A toy is switched on by a slide switch behind the wall of its throat, and a child's fingertip needs something to push. The switch's slider is 1.5 mm square, stands 5 mm out of the switch's face and travels 2 mm. The switch's holder fills the first 1.2 mm ahead of that face; from there free space reaches to about 4.5 mm, where the wall begins. The skin's outer surface is at about 6.5 mm, and the knob may stand out to 11 mm. The slot in the wall is 6.6 mm along the travel and 4.8 mm across at its middle, centred on the travel. The piece must not be pulled out through the slot, and the slot should stay covered in both positions. 100,000 a year.

The slider is too thin and too short to reach the skin, so the knob extends it. It is an ABS moulding, 4.2 mm square and 8.4 mm long, with its tip 10 mm ahead of the switch.

A blind socket of 1.46 mm square and 3.4 mm depth presses on the slider's end with 0.04 mm of grip. The travel plus the knob's width is 6.2 mm, which leaves 0.2 mm at each end of the slot. The switch's own stops therefore end the movement, not the wall.

At the inner end is a flange of 6 × 9.2 mm, 1 mm thick. It is wider than the slot, so a pull that frees the knob from the slider still leaves it inside. Moved 1 mm to either side of the middle, the flange still reaches 0.3 mm past the slot's end and hides the inside.

The knob narrows toward its tip by 0.7° a side and draws straight from the mould.

The part in CadQuery (millimetres):

```python
"""Switch knob. Z runs from the flange out to the tip."""

import cadquery as cq

DRAFT = 0.7
KNOB = 4.2
KNOB_LENGTH = 8.4
SWITCH_AT = 10
SWITCH_TRAVEL = 2
SLIDER = 1.5
SLIDER_LENGTH = 5
UP = (True, True, False)

flange = (
    cq.Workplane("XY")
    .box(KNOB + 1.8, KNOB + 2 * SWITCH_TRAVEL + 1, 1, centered=UP)
    .edges("|Z")
    .fillet(0.8)
)
grip = (
    cq.Workplane("XY")
    .placeSketch(cq.Sketch().rect(KNOB, KNOB).vertices().fillet(0.5))
    .extrude(KNOB_LENGTH, taper=DRAFT)
)
slider = cq.Workplane("XY").box(
    SLIDER - 0.04, SLIDER - 0.04, SLIDER_LENGTH - SWITCH_AT + KNOB_LENGTH, centered=UP
)
knob = flange.union(grip).cut(slider)  # grips the slider

result = knob
```
